One shaft carries a servo motor's rotor and drives the customer's machine directly. Datum: the motor's mounting face; stations are ahead (+) or behind (-).
- Output: 11 k6, smooth, 0 to +23, with M4 centre thread.
- Lip seal for 15 mm, -2.5 to -7.5.
- Front bearing, bore 15, -9.5 to -20.5, slid on from the front; held both ways, 1 mm circlip ahead of it.
- Rotor core, bore 17, -41 to -81, with a 3 mm ring, bore 16.98, at each end; pressed on from the rear.
- Rear bearing, bore 12, -92 to -100, loaded forward by a spring.
- Encoder at -110: taper 1:10, 9.25 mm at its mouth, 9 mm deep, drawn in by an M5 screw.
- Loads: 270 N sideways at +11.5, 90 N axially, 4 N m, 6000 rpm.
- Balance matters.
- 1,500 a year.

Under the outside loads, the highest nominal stress is at the root of the 11 mm end: 270 × 11.5 / 131 = 24 MPa in bending, with 15 MPa of shear from 4 N m. Alloy steel 42CrMo4 carries that easily, and its seal track can be hardened.

The shaft is turned, then all outside seats are ground in one holding so that they run true together. That means between centres, so the sink of the M4 thread is 60°, 5.6 mm wide and 1.4 mm deep; in a 90° sink, a 60° centre would touch only the inner edge. At the rear, where a centre would touch only the taper's mouth, a plug with a 60° centre goes into the finished taper for grinding. A 20 mm collar in the middle is the stop for both sides: the front bearing meets it at -20.5, the front ring at -38. Diameters fall away from it, so everything slides on from its own end.

The seal track is 14.95 mm, so the 15 mm bearing passes without scratching it. The core seat is 17.03 mm, a press fit; a keyway would upset the balance.

The encoder's taper is 10 mm deep and ends at -100, exactly where the rear bearing starts. Drawing in the encoder swells the shaft, and this keeps the swelling out of the bearing.

CAD program (FreeCAD, mm):

```python
"""Shaft."""

import math
import FreeCAD as App
import Part
from FreeCAD import Vector

FLANGE_T = 10.5
HOUSING_L = 91.5
LEAD_IN = 0.5
EDGE_BREAK = 0.3
SHAFT_END_D, SHAFT_END_L = 11, 23
CENTRE_THREAD, CENTRE_TAP, CENTRE_DRILL, CENTRE_SINK_D = 4, 10, 14, 5.6
PITCH = {2.5: 0.45, 3: 0.5, 4: 0.7, 5: 0.8}
DRILL_POINT = 140
BEARING_PRESS = 0.01  # k5 journals
CORE_PRESS = 0.03
SEAL_TRACK_UNDER = 0.05
FRONT_BORE = 15
FRONT_W = 11
FRONT_BEARING_X = -9.5
SHAFT_CLIP_GROOVE = 14.3
SHAFT_CLIP_T = 1
CLIP_PLAY = 0.1
SHEET_T = 0.5
SHEETS = 80
STACK_X = -41
STACK_L = SHEETS * SHEET_T
CORE_BORE = 17
RING_T = 3
COLLAR_D, REAR_SHOULDER_D = 20, 15
REAR_BORE = 12
REAR_BEARING_X = -92  # ahead of the encoder's taper, which swells the shaft
SHIELD_T = 8
TAPER_D, TAPER_L, TAPER = 9.25, 10, 0.1
ENCODER_THREAD = 5
ENCODER_TAP = 23
ENCODER_DRILL = 27
HOUSING_X = -FLANGE_T
SEAM_X = HOUSING_X - HOUSING_L
STACK_END_X = STACK_X - STACK_L
SHAFT_TAIL_X = SEAM_X - SHIELD_T
FRONT_COLLAR_X = FRONT_BEARING_X - FRONT_W


def chamfered(corners):
    """A chain of (r, z) corners; a third number chamfers that corner."""
    points = []
    for before, corner, after in zip([corners[-1], *corners], corners, [*corners[1:], corners[0]]):
        if len(corner) == 2:
            points.append(corner)
            continue
        for other in (before, after):
            share = corner[2] / math.dist(corner[:2], other[:2])
            points.append(tuple(c + (o - c) * share for c, o in zip(corner[:2], other)))
    return points


def half_section(corners):
    """The face that is revolved about Z."""
    points = [Vector(r, 0, z) for r, z in chamfered(corners)]
    return Part.Face(Part.makePolygon(points + points[:1]))


def point_length(d):
    return d / 2 / math.tan(math.radians(DRILL_POINT / 2))


def tapped_hole(thread, tap_depth, drill_depth):
    """The room of a blind tapped hole, from z = 0 downward."""
    core = thread - PITCH[thread]
    section = half_section([(0, 0), (thread / 2, 0), (thread / 2, -tap_depth), (core / 2, -tap_depth), (core / 2, -drill_depth),
                            (0, -drill_depth - point_length(core))])
    return section.revolve(Vector(0, 0, 0), Vector(0, 0, 1), 360)


CORE_SEAT_X = STACK_X + RING_T
REAR_RING_X = STACK_END_X - RING_T
CORE_SEAT_END_X = REAR_RING_X - 2 * LEAD_IN
FRONT_JOURNAL_R, REAR_JOURNAL_R = (FRONT_BORE + BEARING_PRESS) / 2, (REAR_BORE + BEARING_PRESS) / 2
CORE_SEAT_R, SEAL_TRACK_R = (CORE_BORE + CORE_PRESS) / 2, (FRONT_BORE - SEAL_TRACK_UNDER) / 2
SHAFT_CLIP_X = FRONT_BEARING_X + SHAFT_CLIP_T + CLIP_PLAY
SHAFT_FRONT = [(0, SHAFT_END_L), (SHAFT_END_D / 2, SHAFT_END_L, LEAD_IN), (SHAFT_END_D / 2, 0), (SEAL_TRACK_R, 0, LEAD_IN),
               (SEAL_TRACK_R, SHAFT_CLIP_X), (SHAFT_CLIP_GROOVE / 2, SHAFT_CLIP_X), (SHAFT_CLIP_GROOVE / 2, FRONT_BEARING_X),
               (FRONT_JOURNAL_R, FRONT_BEARING_X), (FRONT_JOURNAL_R, FRONT_COLLAR_X), (COLLAR_D / 2, FRONT_COLLAR_X, EDGE_BREAK)]
SHAFT_REAR = [(COLLAR_D / 2, CORE_SEAT_X, EDGE_BREAK), (CORE_SEAT_R, CORE_SEAT_X), (CORE_SEAT_R, CORE_SEAT_END_X, LEAD_IN),
              (REAR_SHOULDER_D / 2, CORE_SEAT_END_X), (REAR_SHOULDER_D / 2, REAR_BEARING_X, EDGE_BREAK), (REAR_JOURNAL_R, REAR_BEARING_X),
              (REAR_JOURNAL_R, SHAFT_TAIL_X, EDGE_BREAK), (0, SHAFT_TAIL_X)]
TAPER_END_D = TAPER_D - TAPER * TAPER_L

shaft = half_section(SHAFT_FRONT + SHAFT_REAR).revolve(Vector(0, 0, 0), Vector(0, 0, 1), 360)

centre_hole = tapped_hole(CENTRE_THREAD, CENTRE_TAP, CENTRE_DRILL)
centre_hole.translate(Vector(0, 0, SHAFT_END_L))
shaft = shaft.cut(centre_hole)
sink_depth = CENTRE_SINK_D / 2 / math.tan(math.radians(60 / 2))
shaft = shaft.cut(Part.makeCone(CENTRE_SINK_D / 2, 0, sink_depth, Vector(0, 0, SHAFT_END_L), Vector(0, 0, -1)))  # seat for the grinding centre

# encoder seat; for grinding, it takes a plug with a 60 degree centre
encoder_hole = tapped_hole(ENCODER_THREAD, ENCODER_TAP, ENCODER_DRILL)
encoder_hole.rotate(Vector(0, 0, 0), Vector(1, 0, 0), 180)
encoder_hole.translate(Vector(0, 0, SHAFT_TAIL_X))
shaft = shaft.cut(encoder_hole)
shaft = shaft.cut(Part.makeCone(TAPER_D / 2, TAPER_END_D / 2, TAPER_L, Vector(0, 0, SHAFT_TAIL_X)))

result = shaft
Part.show(result)
```
